Design the first driving gear of a micro servo. It sits on the motor's plain 0.8 mm h5 shaft (0 to −0.004 mm), which ends 3.3 mm above the motor's front face, our datum. A plastic deck fills the first 1.2 mm.

It drives a steel wheel on a parallel axis 5.27 mm away: 59 teeth, module 0.15, 20 degrees, profile shift −0.3, tip diameter 9.09 mm, teeth thinned by 0.025 mm. That wheel lies between 2.0 and 3.0 mm and is lowered into mesh from above. The reduction is 5.36:1.

The motor runs at 28,000 rpm and stalls at 1.1 mN m. The gear must never slip on the shaft. Greased; 100,000 a year.

A reduction of 5.36 against 59 teeth gives 11 teeth. So few would be badly undercut. A profile shift of +0.3 lessens that and fits the centre distance.

The root circle leaves 0.29 mm of wall round the shaft, too little for a screw or key, so the gear is pressed on. The bore is reamed to 0.79 mm, +0.004. On any shaft within h5 that is 0.002 to 0.010 mm tight. Even the loosest pair holds over 20 mN m at a friction of 0.1, against 1.1 needed. The tightest pair stretches the thin wall past yield, so the 42CrMo4 is left soft rather than hardened.

Metal injection moulding forms the 0.15 module teeth directly. The gear is 1.7 mm long and ends flush with the shaft, so it covers the wheel's face with 0.4 mm below and 0.3 mm above. Its upper tooth ends are chamfered for the descending wheel, and the bore has a lead-in below.

The model, in FreeCAD:

```python
"""Motor pinion. z = 0 is its underside, 1.6 mm above the motor's front face."""

import FreeCAD as App
import Part
from FreeCAD import Vector
from math import acos, cos, pi, radians, sin, tan

EDGE = 0.1  # lead-in on small metal pieces
MODULE = 0.15
TEETH = 11
SHIFT = 0.3
ADDENDUM = 1.0
WHEEL_ADDENDUM = 1.1
PRESSURE_ANGLE = 20
ROOT_ROOM = 0.15  # in modules, under the other gear's tips

MOTOR_PINION_LENGTH = 1.7
MOTOR_PINION_BORE = 0.79

angle = radians(PRESSURE_ANGLE)
base = MODULE * TEETH / 2 * cos(angle)
root = MODULE * (TEETH / 2 + SHIFT - WHEEL_ADDENDUM - ROOT_ROOM)
tip = MODULE * (TEETH / 2 + SHIFT + ADDENDUM)


def polar(r, a):
    return Vector(r * cos(a), r * sin(a), 0)


def half_angle(r):
    """Half the angle that a tooth takes up at radius r; its flanks are radial below the base circle."""
    roll = acos(min(base / r, 1))
    return (pi / 2 + 2 * SHIFT * tan(angle)) / TEETH + tan(angle) - angle - tan(roll) + roll


def gear_outline():
    """Involute teeth: a pinion has a tooth on +x."""
    pitch = 2 * pi / TEETH
    middle = (base + tip) / 2
    edges = []
    for i in range(TEETH):
        a = i * pitch

        def flank(r, side):
            return polar(r, a + side * half_angle(r))

        next_tooth = polar(root, a + pitch - half_angle(root))
        edges += [
            Part.LineSegment(flank(root, -1), flank(base, -1)).toShape(),
            Part.Arc(flank(base, -1), flank(middle, -1), flank(tip, -1)).toShape(),
            Part.Arc(flank(tip, -1), polar(tip, a), flank(tip, 1)).toShape(),
            Part.Arc(flank(tip, 1), flank(middle, 1), flank(base, 1)).toShape(),
            Part.LineSegment(flank(base, 1), flank(root, 1)).toShape(),
            Part.Arc(flank(root, 1), polar(root, a + pitch / 2), next_tooth).toShape(),
        ]
    return Part.Face(Part.Wire(edges))


def pinion(length):
    """Its upper tooth ends are chamfered, for the next wheel slides into mesh there."""
    teeth = gear_outline().extrude(Vector(0, 0, length))
    return teeth.common(Part.makeCone(tip - EDGE + length, tip - EDGE, length))


blank = pinion(MOTOR_PINION_LENGTH)
bore = MOTOR_PINION_BORE

# Bore, countersunk from the underside
hole = Part.makeCylinder(bore / 2, MOTOR_PINION_LENGTH + 2, Vector(0, 0, -1))
sink_radius = bore / 2 + EDGE
sink = Part.makeCone(sink_radius, 0, sink_radius / tan(radians(60 / 2)))
gear = blank.cut(hole).cut(sink)

result = gear
Part.show(result)
```
